This part closes a greased gear case in a window cleaning robot and supports two shafts. Datum is the output shaft's axis at the case's rim, in mm. The case's bore has radius 25.7 there, joining a 19.6 radius room round a 4 mm wheel pin at (26.4, 14.0) and a worm trough to x = 53.2. The pin stands 3 above the rim and loads the part by up to 50 N; the shaft's bush, 8 outside and 5 long behind its flange, by 45 N. The 8.6 mm worm lies along x = 48, y = 8.5 to 19.5, its axis 3.2 below the rim. Beyond it the end wall has a slot 6.8 wide and 15 deep to shut. A 14 wide motor plate passes the rim below y = -3.5. Behind it lies the 27.7 mm motor, its face at y = -5.5; on its near side, at x = 48 and 4.8 above the rim, sits a screw's head, 5 wide and 2.1 high, which the lid must pass on its way down. Case screws of 2.9 sit at (56.8, 8), (7.6, 28.6) and (-28.2, -5); in one of the robot's two drives a circuit board needs support 7.8 up at (-16, 18) and (34, 18), on 2.2 tapping screws. Yearly need: 120,000.

Two bearing points must stay in line with the case below, so the lid is more than a cover. I mould it in glass-filled PA6, which is stiff and stands grease and motor heat. The plate is 1.4 mm thick.

A partial ring, 1.6 mm deep, enters the case's bore with 0.05 mm of radial play and centres the lid. The bush is pressed into a 7.9 mm hole in a boss. The pin's hole is 4.05 mm and blind, so the pin is shut in. Lead-in and pin chamfer leave about 2.1 mm to bear on, so the pressure is 50 / (4 x 2.1) = 6 MPa.

The worm rises 1.1 mm above the rim, so a raised pocket clears it by 0.6 mm. A tongue on the underside shuts the slot in the end wall, and a cut-out passes the motor's plate. The head of the motor's upper screw stands over the greased trough, where a plain notch for it would leave a hole of 6 x 2.5 mm. So a hood covers the head, open below and toward the plate, with a 1.4 mm wall. Its ceiling lies 7.8 mm above the rim, 0.5 mm over the head, and its sides and end clear the head by at least 0.3 mm. Along the plate a slit of 0.2 to 0.5 mm stays open, too narrow for the grease to run out. Two posts carry the circuit board directly, which saves brackets. All hollows, bosses and the tongue draw along one axis, so the mould needs no slides.

The model, in CadQuery:

```python
"""Gear lid. It carries the shaft's bush and the pin's upper end; in one of the robot's two drives its posts carry the circuit board.
Heights are from the window's glass, 44.2 below the case's rim."""

import math
import cadquery as cq


def sin(a):
    return math.sin(math.radians(a))


def cos(a):
    return math.cos(math.radians(a))


def tan(a):
    return math.tan(math.radians(a))


def polar(r, a):
    return r * cos(a), r * sin(a)


DRAFT = 1.0
BASE_Z = 25
BASE_WALL = 1.8
FLOOR_Z = BASE_Z + BASE_WALL
SMALL_PILOT = 1.75
HARD_PILOT = 0.1
WORM_MODULE = 0.8
WORM_STARTS = 2
WORM_PITCH_D = 7
WHEEL_TEETH = 44
MODULE = 1
PINION_TEETH = 11
PINION_SHIFT = 0.4
GEAR_TEETH = 48
HELIX = math.degrees(math.asin(WORM_STARTS * WORM_MODULE / WORM_PITCH_D))
WORM_PITCH = math.pi * WORM_MODULE / cos(HELIX)
WHEEL_R = WHEEL_TEETH * WORM_PITCH / math.tau
WHEEL_BEARING = 28  # of the wheel's pin, seen from the output shaft's axis
WHEEL_AT = polar(MODULE * ((PINION_TEETH + GEAR_TEETH) / 2 + PINION_SHIFT), WHEEL_BEARING)
WORM_X, WORM_Y, WORM_Z = WHEEL_AT[0] + WHEEL_R + WORM_PITCH_D / 2, WHEEL_AT[1], 41
WORM_TIP_R = WORM_PITCH_D / 2 + WORM_MODULE
WORM_HALF = 5.5
WORM_SEAT = 0.5
MOTOR_D = 27.7
MOTOR_HOLES = 8  # its screws, from the worm's axis
MOTOR_SHAFT_L = 19
MOTOR_Y = WORM_Y - WORM_SEAT - MOTOR_SHAFT_L
PIN_D = 4
PIN_L = 22
PIN_Z = 25.2
PIN_BOSS = 7.4
GEAR_ROOM, WHEEL_ROOM, WORM_ROOM = 25.7, 19.6, 5.2
CASE_WALL, CASE_TOP, LID_T, PLATE_T, PLATE_W, SLOT_W = 1.4, 44.2, 1.4, 2, 14, 6.8
CASE_SCREWS = [(56.8, 8), (7.6, 28.6), (-28.2, -5)]
TOP_BUSH_OD = 8
TOP_BUSH_L = 6
TOP_BUSH_T = 1
END_PLAY = 0.2
BOARD_Z = 52
LID_POSTS = [(-16, 18), (34, 18)]


def post(at, d, z0, z1, taper=DRAFT):
    """A round boss or core pin of diameter d at z0, narrowing toward z1."""
    high, root, way = abs(z1 - z0), cq.Vector(*at, z0), cq.Vector(0, 0, 1 if z1 > z0 else -1)
    if taper:
        return cq.Solid.makeCone(d / 2, d / 2 - high * tan(taper), high, root, way)
    return cq.Solid.makeCylinder(d / 2, high, root, way)


def mouth(at, d, z, way):
    """The lead-in of a bore that runs up (1) or down (-1) from z."""
    return post(at, d + 0.8, z, z + way * 0.7, 35)


def block(x0, x1, y0, y1, z0, z1, taper=0):
    """A rectangle raised from z0 to z1, up or down; it narrows by the taper on its way."""
    root = cq.Plane(((x0 + x1) / 2, (y0 + y1) / 2, z0), (1, 0, 0), (0, 0, 1 if z1 > z0 else -1))
    return cq.Workplane(root).rect(abs(x1 - x0), abs(y1 - y0)).extrude(abs(z1 - z0), taper=taper)


TROUGH_Y = WORM_Y + WORM_HALF + 1


def blister(wall=0):
    """The lid's room for the top of the worm."""
    return block(WORM_X - 3.6 - wall, WORM_X + 3.6 + wall, WORM_Y - WORM_HALF - 0.8 - wall, TROUGH_Y - 0.2 + wall, CASE_TOP, WORM_Z + WORM_TIP_R + 0.6 + wall, 10)


def screw_hood(wall=0):
    """The lid's room for the head of the motor's upper screw, open below and toward the motor's plate."""
    return block(WORM_X - 3 - wall, WORM_X + 3 + wall, MOTOR_Y + (PLATE_T + 0.3 if wall else 0), MOTOR_Y + PLATE_T + 2.5 + wall, CASE_TOP, WORM_Z + MOTOR_HOLES + 3 + wall, DRAFT)


top = CASE_TOP + LID_T
rim = cq.Workplane("XY", origin=(0, 0, CASE_TOP))
side_x = WORM_X + WORM_ROOM + CASE_WALL
motor_edge, plate_edge = MOTOR_Y + 0.3, MOTOR_Y + PLATE_T + 0.2

lid = (
    rim.circle(GEAR_ROOM + CASE_WALL).extrude(LID_T)
    .union(rim.center(*WHEEL_AT).circle(WHEEL_ROOM + CASE_WALL).extrude(LID_T))
    .union(block(side_x - WHEEL_ROOM - CASE_WALL, side_x, MOTOR_Y + PLATE_T - CASE_WALL, TROUGH_Y + CASE_WALL, CASE_TOP, top))
    .union(rim.pushPoints(CASE_SCREWS).circle(3.3).extrude(LID_T))
    .cut(rim.pushPoints(CASE_SCREWS).circle(1.6).extrude(LID_T))
    # round the motor and its plate
    .cut(block(WORM_X - PLATE_W / 2 - 0.2, WORM_X + PLATE_W / 2 + 0.2, plate_edge - 10, plate_edge, CASE_TOP, top))
    .cut(block(WORM_X - MOTOR_D / 2, WORM_X + MOTOR_D / 2, motor_edge - 10, motor_edge, CASE_TOP, top))
)

spigot = (
    cq.Workplane("XZ")
    .polyline([(GEAR_ROOM - 1.3, CASE_TOP), (GEAR_ROOM - 0.05, CASE_TOP), (GEAR_ROOM - 0.1, CASE_TOP - 1), (GEAR_ROOM - 0.5, CASE_TOP - 1.6), (GEAR_ROOM - 1.25, CASE_TOP - 1.6)])
    .close()
    .revolve(360, (0, 0, 0), (0, 1, 0))
    .cut(post(WHEEL_AT, 2 * WHEEL_ROOM + 1, 0, top, 0))
)
# tongue that shuts the driver's slot
tongue = block(WORM_X - SLOT_W / 2 + 0.15, WORM_X + SLOT_W / 2 - 0.15, TROUGH_Y, TROUGH_Y + CASE_WALL, CASE_TOP, FLOOR_Z + CASE_WALL + 1.2, DRAFT * 0.6)

lid = (
    lid.union(spigot)
    .union(tongue)
    .union(blister(LID_T))
    .union(screw_hood(LID_T))
    .union(post((0, 0), TOP_BUSH_OD + 3.6, top, CASE_TOP + TOP_BUSH_L - TOP_BUSH_T))
    .union(post(WHEEL_AT, PIN_BOSS, top, PIN_Z + PIN_L + LID_T))
)
for at in LID_POSTS:
    lid = lid.union(post(at, 4.8, top, BOARD_Z))

lid = (
    lid.cut(blister())
    .cut(screw_hood())
    .cut(post((0, 0), TOP_BUSH_OD - 0.1, CASE_TOP, BOARD_Z, 0))
    .cut(post(WHEEL_AT, PIN_D + 0.05, CASE_TOP, PIN_Z + PIN_L + END_PLAY, 0))
    .cut(mouth(WHEEL_AT, PIN_D, CASE_TOP, 1))
)
for at in LID_POSTS:
    lid = lid.cut(post(at, SMALL_PILOT + HARD_PILOT, BOARD_Z, top, 0))

result = lid
```
